The stationary iron of a 373 W, two-pole, three-phase motor at 60 Hz holds the winding and guides its flux round a rotor of 62.4 mm diameter and 56 mm length. It is pressed into an iron frame with a 120 mm H6 seat of the same length, which also takes its heat and the 3.1 N m starting torque. Each phase has 392 turns of 0.56 mm enamelled wire, drawn in from the bore through 0.25 mm insulation, and copper may fill at most half of a slot; yearly need is 3,000.

Two poles and three phases divide evenly into 24 slots, four for each phase under each pole. That puts 98 wires in a slot, or 24 mm² of copper in 72 mm², a third full, which leaves room to draw the coils in.

The core is stamped from 0.5 mm electrical steel to limit eddy losses, and stacked to the rotor's 56 mm. The slots widen outwards so that the teeth keep a constant width of about 4 mm, with no narrow place to saturate. Round slot bottoms spare the insulation a sharp corner. Each slot opens to the bore by 2.2 mm, enough to feed wires in a few at a time. Behind the slots 14.5 mm of iron carries the flux round.

The bore is 63 mm, for a 0.3 mm air gap. The outside is ground to 120.04 mm, which presses into the frame's seat.

CAD program (CadQuery, mm):

```python
"""Stator core."""

import math
import cadquery as cq

STATOR_D = 120
STATOR_FIT = 0.04
STATOR_BORE = 63
CORE_L = 56
SLOTS, SLOT_IN, SLOT_OUT, SLOT_R = 24, 33, 42, 3.5
FLANK = 180 / SLOTS
FLANK_COS, FLANK_SIN = math.cos(math.radians(FLANK)), math.sin(math.radians(FLANK))


def polar(radius, angle):
    return radius * math.cos(math.radians(angle)), radius * math.sin(math.radians(angle))


def slot(inset=0, start=SLOT_IN):
    """A stator slot along +x between parallel-sided teeth, made smaller by inset."""
    x, y = polar(SLOT_R - inset, 90 + FLANK)
    mouth = y - (SLOT_OUT + x - start) * FLANK_SIN / FLANK_COS
    return (
        cq.Workplane("XY")
        .moveTo(start, mouth)
        .lineTo(start, -mouth)
        .lineTo(SLOT_OUT + x, -y)
        .threePointArc((SLOT_OUT + SLOT_R - inset, 0), (SLOT_OUT + x, y))
        .close()
    )


core = (
    cq.Workplane("XY")
    .circle((STATOR_D + STATOR_FIT) / 2)
    .circle(STATOR_BORE / 2)
    .extrude(CORE_L / 2, both=True)
)

slot_cut = slot().extrude(CORE_L / 2, both=True)
for i in range(SLOTS):
    core = core.cut(slot_cut.rotate((0, 0, 0), (0, 0, 1), i * 360 / SLOTS))

mouths = (
    cq.Workplane("XY")
    .polarArray(SLOT_IN, 0, 360, SLOTS)
    .rect(6, 2.2)
    .extrude(CORE_L / 2, both=True)
)

result = core.cut(mouths)
```
